- Closes the front of a 12 mm pneumatic cylinder and guides and seals its 6 mm rod.
- Datum: the housing's front face, depths measured inward.
- The housing has a 13 mm seat down to a shoulder at 5.6 mm, then the 12 mm bore. A 1 mm thick circlip sits in a groove from 1.5 to 2.6 mm.
- An air port opens into the bore from 18.7 mm on and must stay free.
- The gland holds a wrapped bush (6 × 8 × 6 mm), a polyurethane rod seal and wiper (6 × 9.6 × 2.7 mm) and a 10 × 1 mm O-ring against the bore.
- Air at 8 bar pushes it outward with 68 N.
- The rod is free to float at its far end, so side load is small.
- Needed: 1,000 a year.

The rod must run true to the cylinder, so only one fit may centre the gland. That is its 11.94 mm pilot in the bore. The flange is 12.8 mm in a 13 mm seat, free all round, and 3 mm thick, which leaves it 0.1 mm of end play between shoulder and circlip.

I turn it from 6061 aluminium and cut everything that must be concentric in the first chucking. It is then black anodised.

The gland is 12 mm long and ends 14.6 mm deep, 4 mm short of the port. The bush sits at the inner end. The rod seal lies outside it in a 3 mm internal groove, so the bush works on the greased side. The O-ring groove has a 10.5 mm floor: a 1 mm cord in a 0.75 mm gap is squeezed by a quarter. Elsewhere the hole is 6.4 mm, clear of the rod.

CAD program (FreeCAD, mm):

```python
"""Gland. Z = 0 is its inner end, 14.6 mm inside the housing's front face, and Z points outward."""

import FreeCAD as App
import Part
from FreeCAD import Vector

EDGE = 0.3
BORE_D = 12
GLAND_SEAT_D = 13
GLAND_FLANGE, GLAND_L, GLAND_BORE, GLAND_PLAY = 3, 12, 6.4, 0.06
GLAND_FLANGE_D = GLAND_SEAT_D - 0.2  # free in its seat: the pilot alone centres the gland
GLAND_RING_Z, GLAND_RING_W, GLAND_RING_D = 2, 1.3, 10.5  # groove for an O-ring 10 x 1
BUSH_D, BUSH_L = 8, 6
ROD_SEAL_Z, ROD_SEAL_D = 7.5, 9.6
CUP_GROOVE_W = 3


def bore(shape, z, d, depth, lead=0):
    """A flat-bottomed or through hole from height z upward, with a lead-in."""
    shape = shape.cut(Part.makeCylinder(d / 2, depth, Vector(0, 0, z)))
    if lead:
        shape = shape.cut(Part.makeCone(d / 2 + lead, d / 2, lead, Vector(0, 0, z)))
    return shape


gland = Part.makeCylinder((BORE_D - GLAND_PLAY) / 2, GLAND_L)
gland = gland.makeChamfer(EDGE, [e for e in gland.Edges if e.CenterOfMass.z < 0.01])
flange = Part.makeCylinder(GLAND_FLANGE_D / 2, GLAND_FLANGE, Vector(0, 0, GLAND_L - GLAND_FLANGE))
gland = gland.fuse(flange).removeSplitter()

ring_pos = Vector(0, 0, GLAND_RING_Z)
ring = Part.makeCylinder(BORE_D, GLAND_RING_W, ring_pos).cut(
    Part.makeCylinder(GLAND_RING_D / 2, GLAND_RING_W, ring_pos)
)
gland = gland.cut(ring)

gland = bore(gland, 0, GLAND_BORE, GLAND_L)
gland = bore(gland, 0, BUSH_D, BUSH_L, EDGE)
gland = bore(gland, ROD_SEAL_Z, ROD_SEAL_D, CUP_GROOVE_W)

result = gland.removeSplitter()
Part.show(result)
```
